Between the fixed base of a cabinet hinge and its arm lies a plate that slides for height and guides the arm for depth. x runs along the frame, y forwards from the frame's front face.

- Base: lips leave 1.2 mm of height at x ±8.3, reaching in from y −0.3 and −22.0. Two ribs at (±9.5, −6.9) are 0.5 mm high and 2.5 × 1.5 mm on top, with 45 degree flanks.
- Height cam: 6.15 mm body circling (−9.8, −13.9) at 1.5 mm radius; it drives this plate ±1.5 mm in x.
- Depth cam: 3.3 mm stud turning in this plate at (−0.8, −20.9).
- Arm: sides 32.0 mm apart inside, sliding ±1.6 mm in y. It rocks on feet at x ±16.6, y −20.9.
- The arm's side screw has a 2.7 mm neck at (0, −0.35), held here in height but free along y.
- A wood screw with a 7 mm head at (0, −10.6) stays reachable.
- 25 N any way; 2,000,000 yearly.

Two slides at right angles meet in this piece, so most of its shape is slots and guides. Pierced and folded 1.2 mm DC01 gives them in one die and fills the height under the lips; nickel keeps off rust.

For height, two beads 0.6 mm high run over the base's ribs. They are 5.5 mm long on top, enough for ±1.5 mm. The cam works in a slot 6.2 mm wide and 9.4 mm long, lying along y, so only its x motion reaches the plate.

For depth, two folded guides stand 31.8 mm apart outside, leaving the arm 0.1 mm a side. Pads at the rear corners carry its feet. A fork 2.8 mm wide, open at the front, takes the screw's neck and lets it travel along y. The depth cam's stud has a 3.35 mm hole.

The 11 × 10.8 mm window clears the wood screw's head by 0.5 mm at either end of the height travel.

The model, in CadQuery:

```python
"""Middle plate.

The origin is on the arm's top face, in the middle of its front edge, with the arm at mid-travel.
That is 2.3 mm ahead of the frame's front face, so y here is 2.3 mm less than y measured from the frame.
"""

import math

import cadquery as cq

SHEET, BEND_R = 1.2, 0.6
ARM_HALF = 17.2
ARM_SIDE = 5.2
FOOT_H = 0.4
ARROW_DEPTH = 0.2
DEPTH_X = -0.8
DEPTH_Y = -23.2
HEIGHT_X = -9.8
HEIGHT_Y = -16.2
DEPTH_STUD = 3.3
HEIGHT_BODY = 6.15
HEIGHT_SLOT_L = 3.2
FIT = 0.05
MIDDLE_Z = -ARM_SIDE - FOOT_H  # top faces
MIDDLE_WINDOW_Y, MIDDLE_WINDOW = -13.6, (11, 10.8, 4.5)
LAND_X, LAND_Y, LAND_W, LAND_L = 2.35, -5.8, 0.4, 4.4
BEAD_X, BEAD_Y, BEAD_L, BEAD_W, BEAD_H = 9.5, -9.2, 5.5, 1.2, 0.6  # flat on top
MIDDLE_FRONT, MIDDLE_REAR, TONGUE_HALF, TONGUE_FRONT, TONGUE_REAR = -2.7, -24.2, 4.6, 0.2, -26.2
GUIDE_H, PAD_X, PAD_Y, FORK_W, FORK_END = 2.3, 12.4, -21, 2.8, -6.2  # the arm slides along the guides, with its feet on two pads


def mirrored(corners):
    """A whole outline from its right half."""
    return corners + [(-c[0], *c[1:]) for c in corners[::-1]]


def rounded_rect(length, width, corner):
    return cq.Sketch().rect(length, width).vertices().fillet(corner)


def bead(x, y, z):
    """A flat-topped form that stands on the level z."""
    corner = BEAD_W / 2 - 0.1
    foot = rounded_rect(BEAD_L + 2 * BEAD_H, BEAD_W + 2 * BEAD_H, corner + BEAD_H)
    top = rounded_rect(BEAD_L, BEAD_W, corner)
    return (
        cq.Workplane("XY", origin=(x, y, z))
        .placeSketch(foot, top.moved(cq.Location(cq.Vector(0, 0, BEAD_H))))
        .loft()
    )


ARM_FLAT = ARM_HALF - SHEET - BEND_R
GUIDE_REAR = PAD_Y + SHEET
GUIDE_FLAT = ARM_FLAT - SHEET - 0.1
MIDDLE_OUTLINE = mirrored([
    (TONGUE_HALF, TONGUE_REAR, 1), (TONGUE_HALF, MIDDLE_REAR, 0.6), (PAD_X, MIDDLE_REAR, 0.6), (PAD_X, TONGUE_REAR, 0.6),
    (ARM_HALF, TONGUE_REAR, 0.6), (ARM_HALF, PAD_Y, 0.6), (GUIDE_FLAT - BEND_R, PAD_Y, 0.6), (GUIDE_FLAT - BEND_R, GUIDE_REAR, 0.5),
    (GUIDE_FLAT, GUIDE_REAR), (GUIDE_FLAT, MIDDLE_FRONT), (TONGUE_HALF, MIDDLE_FRONT, 0.6), (TONGUE_HALF, TONGUE_FRONT, 1.5),
    (FORK_W / 2, TONGUE_FRONT, 0.3), (FORK_W / 2, FORK_END, 1.3)])
BEADS = [(BEAD_X, BEAD_Y), (-BEAD_X, BEAD_Y)]

# the flat, with its corners rounded
plate = (
    cq.Workplane("XY", origin=(0, 0, MIDDLE_Z))
    .polyline([c[:2] for c in MIDDLE_OUTLINE])
    .close()
    .extrude(-SHEET)
)
for x, y, r in (c for c in MIDDLE_OUTLINE if len(c) > 2):
    corner = cq.selectors.NearestToPointSelector((x, y, MIDDLE_Z - SHEET / 2))
    plate = plate.edges("|Z").edges(corner).fillet(r)

# beads, raised on top and hollow below
for x, y in BEADS:
    plate = plate.union(bead(x, y, MIDDLE_Z)).cut(bead(x, y, MIDDLE_Z - SHEET))

# window, height slot and depth stud hole
top = cq.Workplane("XY", origin=(0, 0, MIDDLE_Z))
window = (
    cq.Workplane("XY", origin=(0, MIDDLE_WINDOW_Y, MIDDLE_Z))
    .placeSketch(rounded_rect(*MIDDLE_WINDOW))
    .extrude(-SHEET)
)
slot = (
    top.moveTo(HEIGHT_X, HEIGHT_Y)
    .slot2D(HEIGHT_SLOT_L + HEIGHT_BODY + FIT, HEIGHT_BODY + FIT, 90)
    .extrude(-SHEET)
)
stud_hole = (
    cq.Workplane("XY", origin=(DEPTH_X, DEPTH_Y, MIDDLE_Z))
    .circle((DEPTH_STUD + FIT) / 2)
    .extrude(-SHEET)
)
plate = plate.cut(window).cut(slot).cut(stud_hole)

# grooves beside the fork
grooves = (
    cq.Workplane("XY", origin=(0, 0, MIDDLE_Z))
    .pushPoints([(LAND_X, LAND_Y), (-LAND_X, LAND_Y)])
    .box(LAND_W, LAND_L, 2 * ARROW_DEPTH)
)
plate = plate.cut(grooves)

# guides, bent up along both sides
BEND_Z = MIDDLE_Z + BEND_R
OUTER_R = BEND_R + SHEET
S = math.sqrt(0.5)
guide = (
    cq.Workplane("XZ", origin=(0, MIDDLE_FRONT, 0))
    .moveTo(GUIDE_FLAT, MIDDLE_Z)
    .threePointArc((GUIDE_FLAT + BEND_R * S, BEND_Z - BEND_R * S), (GUIDE_FLAT + BEND_R, BEND_Z))
    .lineTo(GUIDE_FLAT + BEND_R, MIDDLE_Z + GUIDE_H)
    .lineTo(GUIDE_FLAT + OUTER_R, MIDDLE_Z + GUIDE_H)
    .lineTo(GUIDE_FLAT + OUTER_R, BEND_Z)
    .threePointArc((GUIDE_FLAT + OUTER_R * S, BEND_Z - OUTER_R * S), (GUIDE_FLAT, MIDDLE_Z - SHEET))
    .close()
    .extrude(MIDDLE_FRONT - GUIDE_REAR)
)
plate = plate.union(guide).union(guide.mirror("YZ"))

result = plate
```
